Two planetary stages sit one above the other in a compact hip drive, and both need a fixed internal gear.

Heights are from the gear's lower end:
- Both stages have a sun and three planets of 18 teeth, module 0.6, 20 degrees. The planets' centres lie on a 10.8 mm radius.
- The slow stage's planets are 6 mm wide, from 0.2 to 6.2. The fast stage's are 3.5 mm wide, from 8.9 to 12.4.
- The gear goes into a 38.00 mm bore in an aluminium carrier, upper end first. At 12.5 it must clamp a thin steel ring against the carrier's lid.
- Reaction torque at peak: 15.8 N m from the slow stage and 3.9 from the fast one, in both directions.
- The drive may warm by 50 °C. The gear must neither turn nor lose its centre.
- Grease inside, no access later. 4,000 a year.

With 18 teeth on sun and planets, the ring needs 18 + 2 x 18 = 54. Both stages have the same teeth, so one ring 12.5 mm long serves both and a single broach cuts it. It is turned from 42CrMo4 tube and hardened after broaching. About 2.1 mm of steel remains behind the tooth roots.

Holding it in aluminium is the harder part. A plain press fit of 0.04 mm loses about 0.02 when the pair warms by 50 °C, since aluminium grows more than steel. So the outside has two zones. The upper, leading end is ground to 38.04 mm and centres the gear. The lower 5 mm is knurled, stands a little prouder, and cuts its own grooves in the bore, which hold the 19.7 N m by shape whether hot or cold. A chamfer on the leading end starts it straight.

CAD program (build123d, mm):

```python
"""Ring gear. One ring for both stages. Its ground end centres it, and its knurled end cuts itself 0.15 into the carrier, which holds the torque hot or cold.
The knurl is drawn as a plain band 38.09 across; its crests stand at 38.30. The gear's lower end lies at z = 20."""

from math import acos, cos, degrees, pi, radians, sin, tan
from build123d import *

MODULE = 0.6
RING_TEETH = 54
BACKLASH = 0.04
RING_D = 38
RING_Z = 20
RING_TOP = 32.5
KNURL_L = 5
RING_OUTSIDE = [(RING_D / 2 + 0.045, RING_Z), (RING_D / 2 + 0.045, RING_Z + KNURL_L), (RING_D / 2 + 0.02, RING_Z + KNURL_L), (RING_D / 2 + 0.02, RING_TOP - 0.6), (RING_D / 2 - 0.6, RING_TOP)]


def polar(r, angle, centre=(0, 0)):
    return centre[0] + r * cos(radians(angle)), centre[1] + r * sin(radians(angle))


def rounded(points):
    """The corners of a polygon; one given as (x, y, radius) becomes the start, middle and end of its arc."""
    corners = []
    for k, (x, y, *radius) in enumerate(points):
        here = Vector(x, y)
        if not radius:
            corners.append([here])
            continue
        back, on = ((Vector(*points[n % len(points)][:2]) - here).normalized() for n in (k - 1, k + 1))
        half = acos(back.dot(on)) / 2
        reach, depth = radius[0] / tan(half), radius[0] / sin(half) - radius[0]
        corners.append([here + back * reach, here + (back + on).normalized() * depth, here + on * reach])
    return corners


def closed(runs):
    """The face inside a ring of points and three-point arcs."""
    edges = []
    for run, following in zip(runs, runs[1:] + runs[:1]):
        if len(run) == 3:
            edges.append(Edge.make_three_point_arc(*run))
        if (Vector(following[0]) - Vector(run[-1])).length > 1e-6:
            edges.append(Edge.make_line(run[-1], following[0]))
    face = Face(Wire(edges))
    return face if face.normal_at().Z > 0 else -face


def outline(points, z=0):
    return Pos(0, 0, z) * closed(rounded(points))


def involute(teeth, root, tip, thinning):
    """The outline of a 20 degree spur gear with a tooth on +x; thinning is taken off each tooth at the pitch circle."""
    base = MODULE * teeth / 2 * cos(radians(20))
    inv = lambda r: tan(acos(base / max(r, base))) - acos(base / max(r, base))
    half = lambda r: degrees((pi / 2 - thinning / MODULE) / teeth + inv(MODULE * teeth / 2) - inv(r))
    foot = max(root, base)
    flank, runs = [foot, (foot + tip) / 2, tip], []
    for k in range(teeth):
        at = 360 * k / teeth
        runs += [[polar(root, at - half(root))], [polar(r, at - half(r)) for r in flank],
                 [polar(r, at + half(r)) for r in reversed(flank)], [polar(root, at + half(root))]]
    return closed(runs)


def ring_teeth():
    """The ring gear's hole; its teeth are shortened by 0.1 to clear the planets' roots."""
    return Rot(0, 0, 180 / RING_TEETH) * involute(RING_TEETH, MODULE * (RING_TEETH / 2 - 1) + 0.1, MODULE * (RING_TEETH / 2 + 1.25), -BACKLASH)


with BuildPart() as ring:
    revolve(Plane.XZ * outline([(0, RING_Z), *RING_OUTSIDE, (0, RING_TOP)]), Axis.Z)
    extrude(Pos(0, 0, RING_Z) * ring_teeth(), RING_TOP - RING_Z, mode=Mode.SUBTRACT)

result = ring.part
```
